This is the frame and upper grip of a hand-held locking clamp. Origin at the main pivot, x toward the tail, y toward the back.

- Fixed jaw: a tang 9.7 mm thick, on 6 mm flush rivets at (-15, 24.5) and (15.5, 21), loaded to 4.2 kN.
- Moving jaw: a hub 9.6 mm thick on a shouldered rivet at the origin, shank 6.9 mm and tail 5.9 mm, 3.7 kN. At 49° from shut it stops against this part's lower edge, near (12, -9).
- Link: a ball foot of 13.4 mm with flats 9.2 mm apart, on a 4 mm web that comes in from below. It works along y = 18.5, from x = 86 to 125.5 under load. Unloaded it can run ahead to x = 80, and it must not drop out. Side thrust is 1.8 kN at the front, 1.2 kN at the rear.
- Threaded bush on the same line: 11.6 mm across, from x = 131 to 142.5, with 2.9 kN of thrust toward the tail.
- Spring: 8 mm across, hooked inside the back near (65, 26.6), 70 N.

Damp, dusty workshops. 12,000 a year; keep it light and cheap.

One piece of 2 mm sheet can be frame, guide and grip. I press it to a channel 14 mm wide outside, so tang and hub fit the 10 mm inside. The cheeks are deep at the pivot and taper rearward.

From x = 81 to 126.5 the legs curl into a barrel of 14 mm bore. Its 5.5 mm slot passes the web but not the foot's 9.2 mm flats. Behind that the tail closes round the bush and is brazed to it.

The worst bending is near x = 60: 1.2 kN × 65 mm = 78 N·m on a section 22 mm deep, about 250 MPa with the screw's pull. That and the sliding foot call for 16MnCr5, formed soft, then carbonitrided.

Epoxy powder keeps off rust. The rivet holes are 0.2 mm over to allow for it, and the jaw rivets' holes are countersunk. A 3 mm wide tab, lanced from the back and bent inward, takes the spring's hook.

The part in CadQuery (millimetres):

```python
"""Fixed handle."""

from math import acos, cos, radians, sin
import cadquery as cq

A = (0, 0)
P = (98, 18.5)  # the link's foot in the end of the screw
JAW_RIVETS = [(-15, 24.5), (15.5, 21)]
SHEET, WIDTH = 2, 14  # thickness; width outside
PIVOT = 7
PIVOT_TAIL = 6
JAW_RIVET = 6
COATED = 0.2
FLUSH_HEAD = 8.2
SPINE, SPINE_DIRECTION = cq.Vector(-26.3, 31.6, 0), cq.Vector(1, -0.105, 0)  # of the fixed handle's half-round back
CHEEK = [(-26.3, 42, 0), (-26.3, 10, 40), (-6, -15.3, 15), (60, 7.2, 60), (72, 7.2, 0), (72, 42, 0)]
BUSH_D = 11.6
BARREL_D, BARREL_SLOT, SEAM = 18, 5.5, 0.1
TAIL_D = BUSH_D + 2 * SHEET
BARREL, NECK, TAIL, TAIL_END = 81, 126.5, 131, 142.5
WAIST = SPINE + SPINE_DIRECTION * (CHEEK[4][0] - SPINE.x)
ROWS = [(CHEEK[4][0], WAIST.y, WIDTH, WAIST.y - CHEEK[4][1])] + [  # x, centre, diameter, length of each leg
    (x, P[1], d, (d - SHEET) / 2 * acos(slot / (d - 2 * SHEET)))
    for x, d, slot in ((BARREL, BARREL_D, BARREL_SLOT), (NECK, BARREL_D, BARREL_SLOT), (TAIL, TAIL_D, SEAM), (TAIL_END, TAIL_D, SEAM))]
HOOK, HOOK_W, HOOK_L, HOOK_BEND = cq.Location((57, 28.85, 0), (0, 0, 1), -6), 3, 10.5, 35  # tab for the spring


def slab(corners, thickness):
    """A side outline with corners (x, y, radius), as thick to each side of the middle plane."""
    body = (
        cq.Workplane("XY", origin=(0, 0, -thickness / 2))
        .polyline([c[:2] for c in corners])
        .close()
        .extrude(thickness)
    )
    for x, y, radius in corners:
        if radius:
            body = body.edges("|Z").edges(cq.selectors.NearestToPointSelector((x, y, 0))).fillet(radius)
    return body


def handle_section(x, y, d, leg, curled=False):
    """The fixed handle across at x: a half round about y, and two legs, straight or curled on round it."""
    outer, inner = d / 2, d / 2 - SHEET
    turn = 2 * leg / (d - SHEET)

    def at(r, side, part):
        """The point a part of the way down a leg."""
        if curled:
            return y - r * sin(turn * part), side * r * cos(turn * part)
        return y - leg * part, side * r

    def follow(section, r, side, end):
        """Along a leg, down to its tip (1) or back to its root (0)."""
        if curled:
            return section.threePointArc(at(r, side, 0.5), at(r, side, end))
        return section.lineTo(*at(r, side, end))

    section = cq.Workplane("YZ", origin=(x, 0, 0)).moveTo(y, -outer).threePointArc((y + outer, 0), (y, outer))
    section = follow(section, outer, 1, 1).lineTo(*at(inner, 1, 1))
    section = follow(section, inner, 1, 0).threePointArc((y + inner, 0), (y, -inner))
    section = follow(section, inner, -1, 1).lineTo(*at(outer, -1, 1))
    return follow(section, outer, -1, 0).close().val()


def channel(leg):
    """The fixed handle ahead of its waist, before the cheeks are trimmed."""
    return cq.Solid.extrudeLinear(handle_section(*ROWS[0][:3], leg), [], (SPINE - WAIST) * 1.1)


closed = True

barrel = cq.Solid.makeLoft([handle_section(*row, curled=closed and row != ROWS[0]) for row in ROWS], True)
handle = cq.Workplane(obj=channel(60)).intersect(slab(CHEEK, 20)).union(cq.Workplane(obj=barrel))

# For the shouldered rivet: the shank's hole in the upper wall, the tail's in the lower.
for d, side in ((PIVOT, 1), (PIVOT_TAIL, -1)):
    handle = handle.cut(cq.Workplane("XY").center(*A).circle((d + COATED) / 2).extrude(side * WIDTH))

for side in (1, -1):
    face = cq.Workplane(cq.Plane((0, 0, side * WIDTH / 2), (1, 0, 0), (0, 0, side)))
    handle = (
        handle.copyWorkplane(face)
        .pushPoints([(x, side * y) for x, y in JAW_RIVETS])
        .cskHole(JAW_RIVET + COATED, FLUSH_HEAD, 90, depth=WIDTH / 2)
    )

if closed:
    handle = handle.cut(
        cq.Workplane(cq.Plane(HOOK)).box(HOOK_L, 3 * SHEET, HOOK_W, centered=(False, True, True))
    )
    bend_r, bend = 2.5 * SHEET, radians(HOOK_BEND)
    outer, inner = bend_r + SHEET / 2, bend_r - SHEET / 2
    straight = HOOK_L - bend_r * bend
    hook = (
        cq.Workplane(cq.Plane(HOOK))
        .workplane(offset=-HOOK_W / 2)
        .moveTo(0, -SHEET / 2)
        .lineTo(0, SHEET / 2)
        .threePointArc(
            (outer * sin(bend / 2), outer * cos(bend / 2) - bend_r),
            (outer * sin(bend), outer * cos(bend) - bend_r),
        )
        .polarLine(straight, -HOOK_BEND)
        .polarLine(SHEET, -HOOK_BEND - 90)
        .polarLine(straight, 180 - HOOK_BEND)
        .threePointArc((inner * sin(bend / 2), inner * cos(bend / 2) - bend_r), (0, -SHEET / 2))
        .close()
        .extrude(HOOK_W)
    )
    handle = handle.union(hook)

result = handle
```
